Five times a year a workshop closes the control box of a bench robot with this part, after all leads are plugged in. With x and y from the box's centre and heights from the table, four posts at (±57, ±39) end 43 mm up and take 2 mm screws; the floor between them is 121.4 × 85.4 mm. Flat leads, 3.3 mm wide and stacked up to 19 mm high, leave the front at x = 9, -16 and -41. At the back a supply socket 15.5 mm wide and 17.5 mm high sits at x = -15, and a USB plug at x = 36 needs 12 mm of width up to 18 mm. An emergency stop switch with a 16 mm threaded neck, a 1.6 mm key and a 22 mm collar goes on top at (0, 22), in a panel up to 4 mm thick. It will be struck by hand.

Leads that are already plugged in cannot be threaded through closed holes, so every side opening is a notch, open at the bottom, and the cover simply comes down over them. The notches are 6 × 21 mm for the leads, 18 × 19 mm for the supply and 13 × 19 mm for USB.

It is printed in ABS with the roof on the bed, so the walls rise without supports. Walls are 2 mm thick, the roof 3 mm because it carries the stop. The outside is 126 × 90 mm and 46 mm high. The inside clears the floor by 0.3 mm a side, and the rim ends 0.3 mm above the table, so the roof sits on the posts and not on the walls.

The switch has a 16.4 mm hole with a key notch 2 mm wide, which stops it turning when its button is twisted to release. Screw heads sit in recesses 1 mm deep.

The model, in CadQuery:

```python
"""Box cover. Its notches are open below, so that it comes down over leads that are already plugged in."""

import cadquery as cq

EDGE_R = 0.8
LEAD_IN = 0.4
M2_CLEAR = 2.2
HEAD_SEAT_D = 4.4
BOARD_W = 120
BOARD_L = 84
ROWS = {"right": 9, "rear": -16, "left": -41}
INLET_AT = (-15, 26)
MODULE_AT = (36, 16)
BOX_H = 46
BOX_WALL = 2
BOX_TOP_T = 3
BOX_ROOM = 1
BOX_PLAY = 0.3
BOX_R = 6
COVER_HEAD_SINK = 1
BOX_W, BOX_L = BOARD_W + 2 * (BOX_ROOM + BOX_WALL), BOARD_L + 2 * (BOX_ROOM + BOX_WALL)
BOX_POSTS = [(x * (BOX_W / 2 - BOX_R), y * (BOX_L / 2 - BOX_R)) for x in (-1, 1) for y in (-1, 1)]
LEAD_NOTCH, INLET_NOTCH, USB_NOTCH = (6, 21), (18, 19), (13, 19)  # wide, high
STOP_AT = (0, 22)
STOP_D = 16
STOP_PLAY = 0.4
STOP_KEY = 1.6

cavity = (
    cq.Workplane("XY")
    .box(BOX_W - 2 * BOX_WALL, BOX_L - 2 * BOX_WALL, BOX_H - BOX_TOP_T, centered=(True, True, False))
    .edges("|Z")
    .fillet(BOX_R - BOX_WALL)
)
part = (
    cq.Workplane("XY", origin=(0, 0, BOX_PLAY))
    .box(BOX_W, BOX_L, BOX_H - BOX_PLAY, centered=(True, True, False))
    .edges("|Z")
    .fillet(BOX_R)
    .faces(">Z")
    .edges()
    .chamfer(EDGE_R)
    .cut(cavity)
)
part = part.newObject(part.faces("<Z").val().innerWires()[0].Edges()).chamfer(LEAD_IN)

for side, notches in ((-1, [(x, LEAD_NOTCH) for x in ROWS.values()]), (1, [(INLET_AT[0], INLET_NOTCH), (MODULE_AT[0], USB_NOTCH)])):
    for x, (width, height) in notches:
        notch = (
            cq.Workplane("XY", origin=(x, side * BOX_L / 2, 0))
            .box(width, 2 * BOX_WALL, 2 * height)
            .edges("|Y")
            .fillet(BOX_WALL)
        )
        part = part.cut(notch)

part = (
    part.faces(">Z")
    .workplane(origin=(0, 0, BOX_H))
    .pushPoints(BOX_POSTS)
    .cboreHole(M2_CLEAR, HEAD_SEAT_D, COVER_HEAD_SINK, BOX_TOP_T)
)
part = (
    part.faces(">Z")
    .workplane(origin=(0, 0, BOX_H))
    .pushPoints([STOP_AT])
    .cskHole(STOP_D + STOP_PLAY, STOP_D + STOP_PLAY + 2 * LEAD_IN, 90, BOX_TOP_T)
)
key = cq.Workplane("XY", origin=(STOP_AT[0], STOP_AT[1] + STOP_D / 2, BOX_H - BOX_TOP_T)).box(
    STOP_KEY + STOP_PLAY, 2 * STOP_KEY + STOP_PLAY, BOX_TOP_T, centered=(True, True, False)
)

result = part.cut(key)
```
